A short roller conveyor for 25 kg sacks has one of these along each side, with their inner faces 650 mm apart. Measured from the end stop's face, fifteen rollers with axles tapped M8 lie at 120 to 1,800 mm, at 120 mm pitch and 63 mm above the legs' tops; 80 mm square legs stand at 295 and 1,675 mm, with their middles 45 mm inside the rail's inner face, the end stop's foot is screwed down at 44 mm, also 45 mm inside, a photo-eye's strip, 560 mm long, joins the two rails at 1,260, and a light curtain begins at 1,867. One side also carries a belt guard; rollers and three sacks load each rail with about 580 N, and 80 are made a year.

The rail must hold a row of axles upright and also sit on legs that stand further in, so an angle does both jobs. It is laser-cut from 4 mm S235 and bent once. The web is 80 mm high, and the foot runs 88 mm inward, across the full width of the legs, to which it is welded.

Between the legs, 580 N × 1,380 mm / 8 = 100 N m. With the axle holes taken off, the section has about 5,500 mm³, which gives 18 MPa.

Left and right would normally be mirror images. Here the axle row has sixteen holes, one more than there are rollers, and all other holes are also symmetrical about the middle. The same piece turned end for end therefore fits the other side. Its 1,880 mm run 40 mm past the last holes and end 27 mm short of the curtain. Four M4 threads take the guard on whichever rail has it.

The part in build123d (millimetres):

```python
"""Conveyor rail.

The origin lies at the rail's middle, 900 mm from the end stop's face, on the web's inner face and level with the legs' tops.
X runs along the rail, and the foot runs toward -Y. ROLLER_Z, RAIL_TOP and RAIL_LOW are heights above the floor.
"""

import math
from collections import defaultdict, namedtuple
from build123d import *

STOCK = 4
ROLLER_PITCH = 120
ROLLER_COUNT = 15
ROLLER_Z = 975
GUARD_SCREWS = (-720, -240, 240, 720)
GUARD_SCREW_Z = 57
RAIL_IN, RAIL_T, RAIL_TOP, RAIL_LOW, RAIL_FLANGE, RAIL_PAST = 325, 4, 992, 912, 88, 40
END_STOP_SCREW = (280, 44)
PITCH = {3: 0.5, 4: 0.7, 5: 0.8, 6: 1, 8: 1.25, 10: 1.5, 12: 1.75, 16: 2, 20: 2.5}
CLEAR = {3: 3.4, 4: 4.5, 5: 5.5, 6: 6.6, 8: 9, 10: 11, 12: 13.5, 16: 17.5, 20: 22}
SIDES = {"+X": (1, 0, 0), "-X": (-1, 0, 0), "+Y": (0, 1, 0), "-Y": (0, -1, 0), "+Z": (0, 0, 1), "-Z": (0, 0, -1)}
LEAD_IN = 0.8
BEND_RADIUS = 1.25
SHEET_BREAK = 0.3
Cut = namedtuple("Cut", "kind side points d depth inner", defaults=(0,))


def facing(side, at=(0, 0, 0)):
    """The plane at that point that looks toward a side."""
    return Plane(origin=at, x_dir=(0, 1, 0) if side[1] == "X" else (1, 0, 0), z_dir=SIDES[side])


def polar(radius, degrees, about=(0, 0)):
    return (about[0] + radius * math.cos(math.radians(degrees)), about[1] + radius * math.sin(math.radians(degrees)))


def belt(circles):
    """The face inside a belt laid counter-clockwise round circles (u, v, r); a negative r makes a hollow curve."""
    pairs = list(zip(circles, circles[1:] + circles[:1]))
    normals = [math.degrees(math.atan2(b[1] - a[1], b[0] - a[0]) - math.acos((a[2] - b[2]) / math.dist(a[:2], b[:2]))) for a, b in pairs]
    edges = []
    for k, (a, b) in enumerate(pairs):
        came, goes = normals[k - 1], normals[k]
        sweep = (goes - came) % 360 if a[2] > 0 else -((came - goes) % 360)
        if a[2]:
            edges.append(Edge.make_three_point_arc(*(polar(a[2], came + sweep * f, a) for f in (0, 0.5, 1))))
        edges.append(Edge.make_line(polar(a[2], goes, a), polar(b[2], goes, b)))
    return Face(Wire(edges))


def outline(corners):
    """A polygon through (u, v) or (u, v, corner radius)."""
    face = Face(Wire.make_polygon([c[:2] for c in corners]))
    for u, v, radius in (c for c in corners if len(c) == 3):
        face = face.fillet_2d(radius, [face.vertices().sort_by_distance((u, v, 0))[0]])
    return face


def turned(profile, plane=Plane.XY):
    """A half section (radius, height[, corner radius]) revolved about the plane's normal."""
    return plane * Solid.revolve(Plane.XZ * outline(profile), 360, Axis.Z)


def prism(face, plane, start, end):
    return Solid.extrude(plane.offset(start) * face, plane.z_dir * (end - start))


def cutter(cut):
    """What one feature takes away, with its mouth at the origin."""
    if cut.kind == "slot":
        reach, r = (cut.d[0] - cut.d[1]) / 2, cut.d[1] / 2
        return prism(belt([(-reach, 0, r), (reach, 0, r)]), Plane.XY, -cut.depth, STOCK)
    if isinstance(cut.d, tuple):
        return Solid.make_box(*cut.d, cut.depth, Plane((-cut.d[0] / 2, -cut.d[1] / 2, 0)))
    if cut.kind == "face":
        return turned([(cut.inner / 2, 0), (cut.d / 2, 0), (cut.d / 2, cut.depth), (cut.inner / 2, cut.depth)])
    r, depth = cut.d / 2, cut.depth
    if cut.kind == "seat":
        return turned([(0, 0), (r + LEAD_IN, 0), (r, -LEAD_IN), (r, -depth), (0, -depth)])
    if cut.kind in ("spot", "pocket"):
        return turned([(0, 0), (r, 0), (r, -depth), (0, -depth)])
    core, further = pilot_hole(cut)
    step = [(core / 2, -depth), (core / 2, -depth - further)][:(core < cut.d) + bool(further)]
    point = math.radians(31 if cut.kind == "dowel" else 20)
    return turned([(0, 0), (r, 0), (r, -depth), *step, (0, -depth - further - core / 2 * math.tan(point))])


def pilot_hole(cut):
    """The drill that goes ahead of a tap or reamer, and how much deeper it goes."""
    if cut.kind == "tap":
        return round(cut.d - PITCH[cut.d] + 0.01, 1), 3 * PITCH[cut.d]
    return {"ream": (cut.d - 0.3, 2), "dowel": (cut.d - 0.3, 0)}.get(cut.kind, (cut.d, 0))


def broken_wires(all_faces, cut):
    """The outlines or openings along which a rim or mouth cut runs."""
    flat = all_faces.filter_by(GeomType.PLANE).filter_by(facing(cut.side))
    found = [flat.filter_by_position(Axis(p, SIDES[cut.side]), -0.1, 0.1).sort_by_distance(p)[0] for p in cut.points]
    return [face.outer_wire() if cut.kind == "rim" else face.inner_wires().sort_by(SortBy.LENGTH)[-1] for face in found]


def machine(cuts):
    """Takes the features out of the part that is being built."""
    for cut in cuts:
        if cut.kind in ("rim", "mouth"):
            chamfer([edge for wire in broken_wires(faces(), cut) for edge in wire.edges()], cut.depth)
        else:
            tool = cutter(cut)
            add([facing(cut.side, p) * tool for p in cut.points], mode=Mode.SUBTRACT)


def folded(path, thickness):
    """The section of a sheet that is bent along a path through its middle, with inner radii of one and a quarter thicknesses."""
    ways, sides = [(Vector(b) - Vector(a)).normalized() for a, b in zip(path, path[1:])], []
    for side in (1, -1):
        sides.append([])
        for point, before, after in zip(path, [ways[0], *ways], [*ways, ways[-1]]):
            edge = Vector(point) + (before + after).cross(Vector(0, 0, -side)) * (thickness / 2 / (1 + before.dot(after)))
            turn = round(before.cross(after).Z * side, 6)
            sides[-1].append((edge.X, edge.Y, *[(BEND_RADIUS + (turn < 0)) * thickness] * bool(turn)))
    return outline(sides[0] + sides[1][::-1])


RAIL_HOLES = [ROLLER_PITCH * (k - ROLLER_COUNT / 2) for k in range(ROLLER_COUNT + 1)]
RAIL_HALF = RAIL_HOLES[-1] + RAIL_PAST
RAIL_PATH = [(-RAIL_FLANGE, RAIL_T / 2), (RAIL_T / 2, RAIL_T / 2), (RAIL_T / 2, RAIL_TOP - RAIL_LOW)]
RAIL_THREADS = [Cut("tap", "+Y", [(x, RAIL_T, GUARD_SCREW_Z) for x in GUARD_SCREWS], 4, RAIL_T + 2)]


def conveyor_rail_blank():
    with BuildPart() as rail:
        add(prism(folded(RAIL_PATH, RAIL_T), Plane.YZ, -RAIL_HALF, RAIL_HALF))
        machine([Cut("drill", "+Y", [(x, RAIL_T, ROLLER_Z - RAIL_LOW) for x in RAIL_HOLES], CLEAR[8], RAIL_T + 1), *RAIL_THREADS,
                 Cut("drill", "+Z", [(way * (RAIL_HOLES[-1] - END_STOP_SCREW[1]), END_STOP_SCREW[0] - RAIL_IN, RAIL_T) for way in (-1, 1)], CLEAR[8], RAIL_T + 1)])
    return rail.part


blank = conveyor_rail_blank()
thickness = RAIL_T
amount = SHEET_BREAK

with BuildPart() as piece:
    add(blank)
    normals = defaultdict(list)
    for face in piece.faces():
        for edge in face.edges():
            normals[edge].append(face.normal_at(edge @ 0.5))
    square = [edge for edge, pair in normals.items() if abs(pair[0].dot(pair[-1])) < 0.1 and abs(edge.length - thickness) > 0.01]
    chamfer([edge for edge in square if not edge.is_closed or edge.radius > CLEAR[20]], amount)

result = piece.part
```
